A pilot's camera in a racing quadcopter tilts between two upright walls, and each wall must hold its side of the camera at the chosen angle. Take the M2 pivot as datum: the floor plate's top is 16.85 mm below it and the roof plate's underside 14.15 mm above. Both plates are 2 mm thick, with a round-ended slot 6.3 x 1.7 mm in line with the pivot, its length running fore and aft. The camera's 5 mm boss bears on the inner face, and an M2 screw from outside pulls with about 100 N. A 5 mm pillar stands 6.5 mm ahead of the pivot, its axis 1 mm outside the wall's outer face. Landings of 20 g load the 12 g camera with 2.35 N. Yearly need: 2,000.

The slots settle the thickness: 1.5 mm sheet enters a 1.7 mm slot with little shake. 7075-T6 takes the screw's 100 N without creeping; a plastic wall would relax, and with it the friction that holds the tilt. The profile is routed and anodised.

Tabs 5.4 mm wide and 1.9 mm long locate the wall without standing proud of the plates. The shoulders are 31.05 mm apart for a 31 mm gap, so the plates nip the wall when they are screwed down and it cannot rattle. Small round reliefs beside the tabs let the shoulders seat flat, where a cutter would otherwise leave a radius.

The front edge stops 3.9 mm ahead of the pivot, 0.3 mm short of the pillar. The rear edge spreads towards the floor and roof for a longer foot, and is waisted between to save mass.

CAD program (OpenSCAD, mm):

```openscad
// Camera wall. x forward and y up, from the pivot.

$fn = 96;

PLATE_T = 2;
WALL_T = 1.5;
M2_CLEAR = 2.2;
HEAD_H = 1.65;
STANDOFF_L = 31;
PIVOT_Z = 20.5;
// the tab's corners meet the slot's round ends
TAB_W = 5.4;
TAB_RELIEF_R = 0.55;
TAB_RELIEF_AT = 0.35;
WALL_NIP = 0.05;    // a camera wall is this much taller than the standoffs, so that the plates clamp it
Z_BOTTOM = HEAD_H;
Z_ARM = Z_BOTTOM + PLATE_T;
Z_TOP = Z_ARM + STANDOFF_L;
// from the pivot
WALL_FRONT = 3.9;
WALL_REAR = -6;
WALL_WAIST = -4.4;

ARC_STEPS = 24;

function xy(corner) = [corner[0], corner[1]];
function unit(v) = v / norm(v);

// The points of the arc that rounds corner p, between its neighbours a and b.
function arc(a, p, b, radius) =
    let (
        u = unit(a - p),
        v = unit(b - p),
        half = acos(u * v) / 2,
        centre = p + unit(u + v) * radius / sin(half),
        first = p + u * radius / tan(half) - centre,
        start = atan2(first[1], first[0]),
        side = u[0] * v[1] - u[1] * v[0] < 0 ? 1 : -1,
        sweep = side * (180 - 2 * half)
    )
    [for (i = [0:ARC_STEPS])
        let (angle = start + sweep * i / ARC_STEPS)
        centre + radius * [cos(angle), sin(angle)]];

// A face from corners [x, y, radius].
module rounded(corners) {
    n = len(corners);
    polygon([
        for (i = [0:n - 1])
            let (p = xy(corners[i]), radius = corners[i][2])
            each radius > 0
                ? arc(xy(corners[(i + n - 1) % n]), p, xy(corners[(i + 1) % n]), radius)
                : [p]
    ]);
}

low = Z_ARM - PIVOT_Z - WALL_NIP / 2;
high = Z_TOP - PIVOT_Z + WALL_NIP / 2;
tab = TAB_W / 2;
foot = low - PLATE_T + 0.1;
head = high + PLATE_T - 0.1;

module wall() {
    linear_extrude(height = WALL_T)
        difference() {
            rounded([
                [WALL_REAR, low, 0.5],
                [-tab, low, 0], [-tab, foot, 0.5], [tab, foot, 0.5], [tab, low, 0],
                [WALL_FRONT, low, 0], [WALL_FRONT, high, 0],
                [tab, high, 0], [tab, head, 0.5], [-tab, head, 0.5], [-tab, high, 0],
                [WALL_REAR - 1, high, 0.5],
                [WALL_WAIST, -2, 50]
            ]);
            // cutter reliefs at the tabs
            for (x = [-1, 1] * (tab + TAB_RELIEF_AT), y = [low - TAB_RELIEF_AT, high + TAB_RELIEF_AT])
                translate([x, y])
                    circle(r = TAB_RELIEF_R);
            circle(d = M2_CLEAR);
        }
}

wall();
```
